- Carries the safety valve on top of a compressor's air receiver.
- The receiver's shell is P355, Ø500 outside with a 5 mm wall. It has a Ø25.5 hole on its top line for this part.
- Heights from the top of the shell: a deck plate lies between 44 and 48 mm, with a 200 × 200 mm window centred over the hole.
- The valve has a G1/2 stud 13 mm long with a 12 mm inlet. Its hexagon is 22 mm across flats and 9 mm high, and its blow-off port points sideways 20 mm above its seat. It must blow off above the deck, and a spanner must reach it.
- Pressure 16 bar, 24 bar on test, which lifts the plug in the valve's place with 2.4 × 345 mm² = 0.83 kN. The valve passes 2 m³/min of free air.
- 600 a year.

The deck decides the length. At 45 mm the socket lifts the valve's port to 65 mm over the shell, 17 mm above the deck. Two thirds of the hexagon also stands clear of the plate, so a spanner can swing in the window. A socket under 28 mm would put the port below the deck's surface.

It is turned from P355, which welds to the shell as like to like. A Ø25 spigot, 5 mm long, drops into the hole and ends level with the inside of the shell. The Ø29 shoulder above it stops the socket at the right height and gives the weld a corner to fill.

The G1/2 thread is 17 mm deep for the 13 mm stud, with 4 mm of wall round it. Below it the tapping bore of 19.1 mm runs right through. That is wider than the valve's 12 mm inlet, so the socket doesn't throttle it.

The model, in CadQuery:

```python
"""Valve socket."""

import cadquery as cq

G18, G14, G12, G34 = 9.73, 13.16, 20.96, 26.44  # ISO 228 pipe threads; those without a bonded seal are made up with thread sealant
UNF34 = 19.05
TAP_DRILL = {G18: 8.8, G14: 11.8, G12: 19.1, G34: 24.6, UNF34: 17.5, 5: 4.2, 6: 5, 8: 6.8, 10: 8.5, 12: 10.2, 30: 28.5, 36: 34.5}
TANK_WALL = 5
SOCKET = {G14: (22, 18), G12: (29, 25), G34: (38, 32)}  # weld sockets: outside, spigot
VALVE_SOCKET_L = 45
PORT_THREAD = 17

thread = G12
length = VALVE_SOCKET_L

outside, spigot = SOCKET[thread]

spigot_end = (
    cq.Workplane("XY")
    .circle(spigot / 2)
    .extrude(-TANK_WALL)
    .faces("<Z")
    .edges()
    .chamfer(0.5)
)

result = (
    cq.Workplane("XY")
    .circle(outside / 2)
    .extrude(length)
    .faces(">Z")
    .edges()
    .chamfer(0.5)
    .union(spigot_end)
    .faces(">Z")
    .workplane(origin=(0, 0, length))
    .cboreHole(TAP_DRILL[thread], thread, PORT_THREAD)
)
```
